Background: a rinse basin has two spray bars, fed from a tee midway between them. Short connections lead from the tee to an elbow on each side, and down to a union on the supply.

Requirements:
- All fittings have fusion sockets for 20 mm PP pipe, 14 mm deep.
- Each elbow's centre is 105 mm from the tee's. In tee and elbows the socket's bottom lies 13 mm from the centre.
- The union below may sit anywhere from 60 to 120 mm under the tee's socket.
- Pure water, 30 l/min in all, at up to 3 bar.
- Nothing may leach into the water.
- Three in a bench, 36 a year.

The sideways connections set the length: 105 - 13 - 13 = 79 mm from socket bottom to socket bottom. The lower union is free to move, so it is put at the same distance, and one cut length serves all three places.

Plain PP pipe of 20 × 2 mm fuses into the sockets with no glue or sealant to leach into the water. Of the 79 mm, 28 go into sockets and 51 stay in view, enough to hold the pipe while it is fused.

The lower link carries the whole 30 l/min at 2.5 m/s through its 16 mm bore. At 3 bar the wall sees 0.3 × 16 / (2 × 2) = 1.2 MPa.

The pieces are sawn square from stock pipe.

The model, in build123d:

```python
"""Spray link."""

from build123d import *

PIPE_D = 20
PIPE_WALL = 2
SPRAY_X = 105
FITTING = 13
LINK_L = SPRAY_X - 2 * FITTING
CUT = Mode.SUBTRACT
d = PIPE_D
inside = PIPE_D - 2 * PIPE_WALL
length = LINK_L

with BuildPart() as piece:
    with BuildSketch():
        Circle(d / 2)
        Circle(inside / 2, mode=CUT)
    extrude(amount=length)

result = piece.part
```
